- Carrying handle on the lid of a robot vacuum's dust bin. It folds flat both forward and backward.
- Datum: the handle's swing axis, across the lid.
- Two ears on the lid, inner faces 96.4 mm apart, each 5 thick with a 2.2 bore. Pins 2 × 10 join them to the handle.
- The lid's surface lies 2.6 below the axis, with rest pips up to 2.3 below it. The robot's own cover shuts 3.9 above the axis.
- The bin's lid ends 46 ahead of the axis and 44.8 behind it.
- Three fingers should fit through.
- Worst load: someone lifts the whole 2.5 kg robot by it, 25 N.
- 60,000 a year; it gets rinsed with the bin.

Folded, the handle has 6.2 mm between pips and cover, so the bail is 4.6 thick and leaves 1.6 above. It reaches 38 from the axis, which stays within the lid on both sides. The opening is 83 wide and 31.5 deep, enough for three fingers.

The bar is 6.5 deep in the direction of the pull. Taken as a beam on two ends, 25 N at its middle gives 25 × 89.5 / 4 = 559 N·mm, and 559 / 32.4 = 17 MPa. ABS carries that well, and large corner radii keep the bends strong.

Its ends are rounded about the axis, so it swings over without catching the lid. The pin holes are blind, 5.3 deep and 1.92 wide, to grip the pins. The mould parts through the middle of the bail, and a side pin forms each hole.

The model, in FreeCAD:

```python
"""Bin handle. A bail that folds flat either way."""

import math

import FreeCAD as App
import Part
from FreeCAD import Vector

DRAFT = 0.6  # least draft, degrees
LEAD_IN = 0.3  # least chamfer on bores and shafts
BODY_R = 159
BIN_PIN = (2, 10)
HANDLE_X = 48
HANDLE_REACH = 38
HANDLE_BAR = (6.5, 4.6)
HANDLE_PIN_X = HANDLE_X - HANDLE_BAR[0] + 1.2
SIDES = (1, -1)

wide, high = HANDLE_BAR


def line(a, b):
    return Part.LineSegment(a, b).toShape()


def bail(z, inset):
    """The outline of the bail at a height, drawn in by inset on its outer and inner sides."""
    cx, cy = HANDLE_X - 26, HANDLE_REACH - 26
    edges = []
    ends = []
    for r, way in ((26 - inset, 1), (26 - wide + inset, -1)):
        d = r * math.sqrt(0.5)
        p = [
            Vector(-way * (cx + r), -high, z),
            Vector(-way * (cx + r), cy, z),
            Vector(-way * (cx + d), cy + d, z),
            Vector(-way * cx, cy + r, z),
            Vector(way * cx, cy + r, z),
            Vector(way * (cx + d), cy + d, z),
            Vector(way * (cx + r), cy, z),
            Vector(way * (cx + r), -high, z),
        ]
        if ends:
            edges.append(line(ends[-1], p[0]))
        edges += [
            line(p[0], p[1]),
            Part.Arc(p[1], p[2], p[3]).toShape(),
            line(p[3], p[4]),
            Part.Arc(p[4], p[5], p[6]).toShape(),
            line(p[6], p[7]),
        ]
        ends += [p[0], p[7]]
    edges.append(line(ends[-1], ends[0]))
    return Part.Wire(edges)


def bore(d, mouth, end, cone=LEAD_IN):
    """Straight hole along x for a pin, with a lead-in."""
    way = 1 if end > mouth else -1
    along = Vector(way, 0, 0)
    lead_in = Part.makeCone(d / 2 + cone, d / 2, cone, Vector(mouth, 0, 0), along)
    hole = Part.makeCylinder(d / 2, abs(end - mouth) - cone, Vector(mouth + way * cone, 0, 0), along)
    return lead_in.fuse(hole)


# Each half narrows away from z = 0
inset = high / 2 * math.tan(math.radians(DRAFT))
half = Part.makeLoft([bail(0, 0), bail(high / 2, inset)], True, True)
part = half.fuse(half.mirror(Vector(0, 0, 0), Vector(0, 0, 1))).removeSplitter()

# Round ends about the pins
x = -BODY_R
profile = Part.Wire([
    line(Vector(x, -2 * high, -high), Vector(x, 0, -high)),
    line(Vector(x, 0, -high), Vector(x, 0, -high / 2)),
    Part.Arc(Vector(x, 0, -high / 2), Vector(x, -high / 2, 0), Vector(x, 0, high / 2)).toShape(),
    line(Vector(x, 0, high / 2), Vector(x, 0, high)),
    line(Vector(x, 0, high), Vector(x, -2 * high, high)),
    line(Vector(x, -2 * high, high), Vector(x, -2 * high, -high)),
])
part = part.cut(Part.Face(profile).extrude(Vector(2 * BODY_R, 0, 0)))

for way in SIDES:
    part = part.cut(bore(BIN_PIN[0] - 0.08, way * HANDLE_X, way * HANDLE_PIN_X))

result = part.removeSplitter()
Part.show(result)
```
